A toy-size brushed motor needs a pinion to drive a 27-tooth crown gear of module 0.5 at 3:1. The motor's shaft is 2 mm in diameter, knurled to 2.1 mm near its end, and stops 5.05 mm short of the crown gear's axis. The crown's teeth lie between 6.6 and 7.8 mm from that axis, with tips 2.0 mm and roots 3.05 mm below the shaft's centreline. On the opposite side another gear passes 3.5 mm above the centreline. The pinion runs greased at 9,600 rpm and carries 1.7 N mm when the motor stalls. The cars use 8,000 a year.

A 3:1 step from 27 teeth fixes nine teeth. So few teeth have thin roots, so the profile is shifted outward by 0.4 module. That leaves 0.85 mm of wall between tooth root and bore; unshifted teeth would leave 0.65 mm.

The tip radius is 2.9 mm. It clears the crown's roots by 0.15 mm and the gear above by 0.6 mm.

The pinion is 4.2 mm long. Pushed flush with the shaft's end, it spans 5.05 to 9.25 mm from the crown's axis and covers the whole tooth width with more than 1 mm at each end.

At stall the tooth force is 1.7/2.25 = 0.75 N, so moulded acetal is strong enough, and it runs well in grease. The bore is 1.96 mm, and the knurl bites into it to carry the torque without a key.

CAD program (build123d, mm):

```python
"""Motor pinion."""

import math
from build123d import *

PIN_D = 2
PRESS = 0.04
MODULE, PRESSURE, BACKLASH = 0.5, 20, 0.09
PINION = 9
SECOND = 36
SMALL = 15
LARGE = 30
SHIFT = {PINION: 0.4, SECOND: -0.4, SMALL: 0.25, LARGE: -0.25}
PINION_L = 4.2
SIDES = (-1, 1)


def polar(radius, angle):
    return radius * math.cos(angle), radius * math.sin(angle)


def gear_face(teeth, turn=0.0):
    """Involute teeth, the first at that angle."""
    shift, angle = SHIFT[teeth], math.radians(PRESSURE)
    pitch = MODULE * teeth / 2
    base, root, tip = pitch * math.cos(angle), pitch - MODULE * (1.25 - shift), pitch + MODULE * (shift + (0.9 if teeth == PINION else 1))

    def half(radius):
        roll = math.acos(min(base / radius, 1))
        thick = (math.pi / 2 + 2 * shift * math.tan(angle)) / teeth - BACKLASH / (4 * pitch)
        return thick + math.tan(angle) - angle - math.tan(roll) + roll

    with BuildSketch() as face:
        with BuildLine():
            for k in range(teeth):
                middle = math.radians(turn) + 2 * math.pi * k / teeth
                for s in SIDES:
                    flank = [polar(r, middle + s * half(r)) for r in (root, base, (base + tip) / 2, tip)]
                    Line(*flank[:2])
                    ThreePointArc(*flank[1:])
                Line(polar(tip, middle - half(tip)), polar(tip, middle + half(tip)))
                Line(polar(root, middle + half(root)), polar(root, middle + 2 * math.pi / teeth - half(root)))
        make_face()
    return face.sketch


with BuildPart() as pinion:
    extrude(gear_face(PINION, -90), PINION_L)
    Hole((PIN_D - PRESS) / 2)

result = pinion.part
```
